Before gas from a vacuum chamber reaches the pump, a trap must take out the liquid electrolyte, which is acid and full of solvent. This part is the trap's head, on the chamber's rear wall. The datum is the middle of a 6 mm drain bore in the wall's outer face; x runs right, y away from the wall, z up.

- The drain joins the incoming gas, sealed by an 8 × 2 O-ring.
- M5 threads in the wall, 9.5 deep: x −27 and +9, z 13.5.
- Gas comes from the right and leaves to the left, through G1/4 fittings for 8 mm hose.
- Below hangs a pot, 45 across with a 30 mm bore. It has an M36 × 1.5 neck 12 long and a 36 × 2 O-ring, and is unscrewed daily. A guard behind it stands 2 mm proud of the wall.
- A dip tube, 10 across with an 8 mm press seat 8 long, leads the gas down into the pot.
- Pressure: −95 kPa.
- 100 a year.

All the passages meet in one block, 60 × 58 × 55, milled from 6061 and anodised. At 100 a year a casting would need a pattern and could be porous. Liquid only runs through the head and collects in the pot.

- The two gas bores come in from opposite sides and end 8 mm apart, 3.7 at their drill points. Gas can't cross; it has to go down through the pot.
- An 8 mm hole leads down from each bore, 9 mm either side of the pot's axis. The dip tube then reaches 14 mm from that axis, inside the pot's 15 mm radius.
- The drain meets the inlet bore right above the tube, so liquid falls straight in.
- The pot's axis lies 29 mm from the wall, which leaves 4.5 between pot and guard.
- Both screws pass above the ports with 4 mm of metal between. Their heads are sunk 16 mm, so that M5 × 50 screws reach 8 mm into the wall.

The model, in FreeCAD:

```python
"""Trap head. The origin is the middle of its underside, on the pot's axis; the brief's datum, the drain in the wall's face, lies at (9, -29, 34)."""

from math import radians, tan
import FreeCAD as App
import Part
from FreeCAD import Vector

UP = Vector(0, 0, 1)
BACK = Vector(0, 1, 0)
FRONT = Vector(0, -1, 0)
SIDES = (1, -1)  # right, left
CLEARANCE = {3: 3.4, 4: 4.5, 5: 5.5, 6: 6.6, 8: 9}
COUNTERBORE = {3: 6.5, 4: 8, 5: 10, 6: 11, 8: 15}
G14 = (13.16, 1.337)
DRILL_POINT = 140
LEAD_IN = 0.5
PORT_DEPTH = 12.5
SEAL_SEAT_W, SEAL_SEAT_DEPTH = 2.7, 1.5  # for O-rings of cord 2 under a flange
DRAIN_D = 6
DRAIN_SEAL = 8
TRAP_W = 60
TRAP_D = 58
TRAP_H = 55
TRAP_PORT_Z, TRAP_SCREW_X, TRAP_SCREW_Z, TRAP_SINK = 34, (-18, 18), 47.5, 16
POT_THREAD = (36, 1.5)
POT_NECK = 12
DIP_X = 9
DIP_D = 10
DIP_SEAT_D = 8
DIP_Z = POT_NECK + 6


def holes(shape, points, way, d, depth):
    for at in points:
        shape = shape.cut(Part.makeCylinder(d / 2, depth, Vector(at), way))
    return shape


def cones(shape, points, way, d, end_d, depth):
    for at in points:
        shape = shape.cut(Part.makeCone(d / 2, end_d / 2, depth, Vector(at), way))
    return shape


def drilled(shape, points, way, d, depth, angle=DRILL_POINT):
    """Blind holes that end in the drill's point."""
    shape = holes(shape, points, way, d, depth)
    return cones(shape, [Vector(at) + way * depth for at in points], way, d, 0, d / 2 / tan(radians(angle / 2)))


def lead_ins(shape, points, way, d):
    return cones(shape, points, way, d + 2 * LEAD_IN, d - 2 * LEAD_IN, 2 * LEAD_IN)


def counterbored(shape, points, way, d, thickness, sink):
    shape = holes(shape, points, way, CLEARANCE[d], thickness)
    return holes(shape, points, way, COUNTERBORE[d], sink)


part = Part.makeBox(TRAP_W, TRAP_D, TRAP_H, Vector(-TRAP_W / 2, -TRAP_D / 2, 0))
part = holes(part, [(0, 0, 0)], UP, POT_THREAD[0] + 2 * SEAL_SEAT_W, SEAL_SEAT_DEPTH)
part = holes(part, [(0, 0, 0)], UP, POT_THREAD[0], POT_NECK + 2.5)
part = holes(part, [(0, 0, 0)], UP, POT_THREAD[0] - POT_THREAD[1], DIP_Z)
for s in SIDES:  # inlet and outlet each open downward into the pot
    port = [(s * TRAP_W / 2, 0, TRAP_PORT_Z)]
    inward = Vector(-s, 0, 0)
    part = holes(part, port, inward, G14[0], PORT_DEPTH)
    part = drilled(part, port, inward, 11.8, TRAP_W / 2 - DIP_X + DIP_D / 2)
    part = holes(part, [(s * DIP_X, 0, DIP_Z)], UP, DIP_SEAT_D, TRAP_PORT_Z - DIP_Z)
part = lead_ins(part, [(s * DIP_X, 0, DIP_Z) for s in SIDES], UP, DIP_SEAT_D)
part = holes(part, [(DIP_X, -TRAP_D / 2, TRAP_PORT_Z)], BACK, DRAIN_D, TRAP_D / 2)
part = holes(part, [(DIP_X, -TRAP_D / 2, TRAP_PORT_Z)], BACK, DRAIN_SEAL + 4, SEAL_SEAT_DEPTH)
part = counterbored(part, [(x, TRAP_D / 2, TRAP_SCREW_Z) for x in TRAP_SCREW_X], FRONT, 5, TRAP_D, TRAP_SINK)

result = part.removeSplitter()
Part.show(result)
```
